- Ties the nose of a drone's top plate to the guard below, on one side, and takes frontal knocks.
- Datum: middle of its foot; y forward, z up.
- Below: a socket with an opening 4.4 wide (x) and 3.8 long (y), 3.3 deep. An M2 screw comes up through its floor on the datum axis and reaches 4 in.
- Above: the plate's underside is at z 17.8, the plate is 2.5 thick, and its front edge is at y −6.7. An M2 screw comes down at y −9 and reaches 3.7 below the plate.
- Behind: a soft-mounted camera cradle has its top front corner at y −11.7, z 13.0, and needs nearly 1 mm all round. One of its rubber dampers, 6.2 across, fills the height between cradle and plate right behind the strut; its front is at y −11.8.
- Load: 50 N rearward at z 4.9.
- 10,000 a year, outdoors.

The two screws are 9 mm out of line, so the strut is a leg that bows back as it rises. I mill it from 7075 plate, 4 mm thick, as one side profile, then drill and tap both ends.

The foot is 4 x 3.4 mm, for 0.2 mm of play all round at the socket's mouth. The bow thickens from 3.4 mm to about 5.7 mm toward the plate. If the upper end took the whole knock, the worst section would be the seat across its thread, where 2 mm of the width is left, 3.9 mm thick. The plate's underside is 12.9 mm above the load, so that section would see up to 50 x 12.9 = 645 N mm, or about 127 MPa, a quarter of what 7075-T6 bears.

The seat under the plate is 3.9 mm thick, just enough for 3.7 mm of screw, and that keeps it nearly 1 mm from the cradle's corner. Its back stays 0.5 mm off the damper. In front, a nose rises to the plate's top and covers its edge with 0.1 mm of play, so a knock meets metal and not the sheet's edge. A relief of R0.8 under the plate's tip leaves room for the cutter's corner. It runs 0.2 mm into the front of the thread's mouth, about 0.5 mm deep. The screw keeps 3.2 mm of whole thread, 1.6 times its diameter, but the mouth must be deburred after tapping.

The part in build123d (millimetres):

```python
"""Front strut."""

import math
from build123d import *

PLATE_Z, PLATE_T = 31.5, 2.5
DECK_Z = PLATE_Z + PLATE_T
M2 = 2
M2_TAP = 1.6
TAP_RUNOUT = 1.2
STRUT_X = 17.6
NOSE_SCREW = (STRUT_X, 72)
NOSE_Y = 74.3
SOCKET_Y = 81
SOCKET_FLOOR = 13.7
STRUT_W, STRUT_BEVEL = 4, 0.6
STRUT_FRONT, STRUT_BACK, STRUT_KNEE_Z, STRUT_SEAT_Y, STRUT_SEAT_T = 82.7, 79.3, 18.6, 69.7, 3.9
STRUT_NOSE_Y, STRUT_THROAT_Y, STRUT_PLAY = 74.6, 73.4, 0.1
STRUT_RELIEF = 0.8  # the cutter's corner under the plate's tip
STRUT_TAP = 5


def outline(corners):
    """A face with these corners, each rounded by its radius."""
    points = [Vector(c[0], c[1]) for c in corners]
    arcs, ends = [], []
    for k, (p, corner) in enumerate(zip(points, corners)):
        back, on = (points[k - 1] - p).normalized(), (points[(k + 1) % len(points)] - p).normalized()
        half = math.radians(back.get_angle(on)) / 2
        r = corner[2] if len(corner) > 2 else 0
        a, b = (p + way * (r / math.tan(half)) for way in (back, on))
        arcs.append(Edge.make_three_point_arc(a, p + (back + on).normalized() * (r / math.sin(half) - r), b) if r else None)
        ends.append((a, b))
    edges = []
    for k, arc in enumerate(arcs):
        following = (k + 1) % len(arcs)
        a, b = ends[k][1], ends[following][0]
        assert (b - a).dot(points[following] - points[k]) > 0, f"the radii at {corners[k]} and {corners[following]} overlap"
        edges += [arc] * bool(arc) + [Edge.make_line(a, b)]
    face = Face(Wire(edges)).clean()
    return face if face.normal_at().Z > 0 else -face


def both(shape):
    return [shape, shape.mirror(Plane.YZ)]


STRUT_SEAT = (NOSE_SCREW[1] - SOCKET_Y, PLATE_Z - SOCKET_FLOOR)  # y and z of the upper thread's mouth


def strut_profile():
    """The strut's side (y, z), from the middle of its foot."""
    at = lambda y, z: (y - SOCKET_Y, z - SOCKET_FLOOR)
    under, shoulder = PLATE_Z - STRUT_SEAT_T, NOSE_Y + STRUT_PLAY
    with BuildSketch() as side:
        with BuildLine():
            Polyline(at(STRUT_BACK, STRUT_KNEE_Z), at(STRUT_BACK, SOCKET_FLOOR), at(STRUT_FRONT, SOCKET_FLOOR), at(STRUT_FRONT, STRUT_KNEE_Z))
            TangentArc(at(STRUT_FRONT, STRUT_KNEE_Z), at(STRUT_NOSE_Y, DECK_Z), tangent=(0, 1))
            Polyline(at(STRUT_NOSE_Y, DECK_Z), at(shoulder, DECK_Z), at(shoulder, PLATE_Z))
            RadiusArc(at(shoulder, PLATE_Z), at(shoulder - 2 * STRUT_RELIEF, PLATE_Z), STRUT_RELIEF)
            Polyline(at(shoulder - 2 * STRUT_RELIEF, PLATE_Z), at(STRUT_SEAT_Y, PLATE_Z), at(STRUT_SEAT_Y, under), at(STRUT_THROAT_Y, under))
            TangentArc(at(STRUT_BACK, STRUT_KNEE_Z), at(STRUT_THROAT_Y, under), tangent=(0, 1))
        make_face()
    return side.face()


def strut_bow():
    """The strut's front edge, which is bevelled on both sides."""
    edges = strut_profile().edges()
    return [edges.sort_by(Axis.X)[-1], edges.filter_by(GeomType.CIRCLE).sort_by(SortBy.RADIUS)[-1]]


leg, bow = strut_bow()
w, b, front = STRUT_W / 2, STRUT_BEVEL, STRUT_FRONT - SOCKET_Y
knee = STRUT_KNEE_Z - SOCKET_FLOOR
bevel = Pos(0, 0, knee) * outline([(w + b, front + b), (w + b, front - 2 * b), (w - 2 * b, front + b)])
hub = Axis((0, bow.arc_center.X, bow.arc_center.Y), (1, 0, 0))
with BuildPart() as strut:
    extrude(Plane.YZ * strut_profile(), w, both=True)
    add(both(Solid.extrude(bevel, (0, 0, -knee))) + both(Solid.revolve(bevel, 70, hub)), mode=Mode.SUBTRACT)
    with Locations((0, *STRUT_SEAT)):
        Hole(M2 / 2, STRUT_SEAT_T)
    with Locations(Plane.XY.reverse()):
        Hole(M2 / 2, STRUT_TAP)
        Hole(M2_TAP / 2, STRUT_TAP + TAP_RUNOUT)

result = strut.part
```
